The part that holds the paint and lays it on the wall, on a roller for smooth and lightly textured indoor walls.

- Sits on a PP tube, 54 mm outside and 180 mm long, which turns about its axis. Datum: the tube's middle.
- Hard plastic flanges, 57 mm across, close the tube's ends at 90 mm either side. They must not touch the wall.
- Pressed on the wall with up to 50 N, sometimes at one end only.
- The ends must leave no tracks, and neither may any joint in the cover.
- At most 75 mm across, to suit the tray and carton.
- Soaked in water-based paint, rinsed, dried and used again; it must not come loose from the tube.
- The shop covers tubes one at a time, 300,000 a year.

Smooth walls call for a short, even pile, and the flanges set its least height. They stand 1.5 mm over the tube, so a 7 mm pile can give 5.5 mm before they touch. The cover is then 68 mm across.

It is polyester microfibre cloth, slit into a strip and wound on the tube in five turns of 36 mm lead, with butted edges. A straight seam would meet the wall along its whole length once in every 214 mm of rolling; a spiral one meets it a little at a time. The tube's surface is melted so that it soaks into the cloth's backing, which needs no separate glue. Winding also suits tubes that are covered singly.

The strip is cut off at the tube's ends. Then each end is bevelled at 30 degrees to the axis over the last 6 mm, which takes 3.5 mm off the height there. The pressure on the wall so fades out toward the ends instead of stopping at a full edge.

The model, in FreeCAD:

```python
"""Pile cover. A strip of pile cloth, wound round the core with butted edges."""

from math import radians, tan
import FreeCAD as App
import Part
from FreeCAD import Vector

SLEEVE_L, PILE_H = 180, 7
BEVELS = ((6, 30), (0.5, 86))  # each end of the pile is bevelled, and cut off at the core: distance from the end, angle to the axis
TURNS, SEAM = 5, 0.05  # the pile strip is wound right-handed
CORE_D = 54
PILE_R = CORE_D / 2 + PILE_H
LEAD = SLEEVE_L / TURNS

profile = Part.Face(
    Part.makePolygon(
        [
            Vector(CORE_D / 2, 0, -SLEEVE_L / 2),
            Vector(PILE_R, 0, -SLEEVE_L / 2),
            Vector(PILE_R, 0, SLEEVE_L / 2),
            Vector(CORE_D / 2, 0, SLEEVE_L / 2),
            Vector(CORE_D / 2, 0, -SLEEVE_L / 2),
        ]
    )
)
for length, angle in BEVELS:
    for end in (1, -1):
        corner = Vector(PILE_R, 0, end * SLEEVE_L / 2)
        bevel = Part.makePolygon(
            [
                Vector(PILE_R, 0, end * (SLEEVE_L / 2 - length)),
                corner,
                Vector(PILE_R - length * tan(radians(angle)), 0, end * SLEEVE_L / 2),
                Vector(PILE_R, 0, end * (SLEEVE_L / 2 - length)),
            ]
        )
        profile = profile.cut(Part.Face(bevel))

pile = profile.Faces[0].revolve(Vector(0, 0, 0), Vector(0, 0, 1), 360)

inner, outer = (Part.makeHelix(LEAD, LEAD, r).Edges[0] for r in (CORE_D / 2 - 1, PILE_R + 1))
seam = Part.makeRuledSurface(inner, outer).extrude(Vector(0, 0, SEAM))
seams = [seam.translated(Vector(0, 0, k * LEAD - SLEEVE_L / 2)) for k in range(-1, TURNS)]

result = pile.cut(seams)
Part.show(result)
```
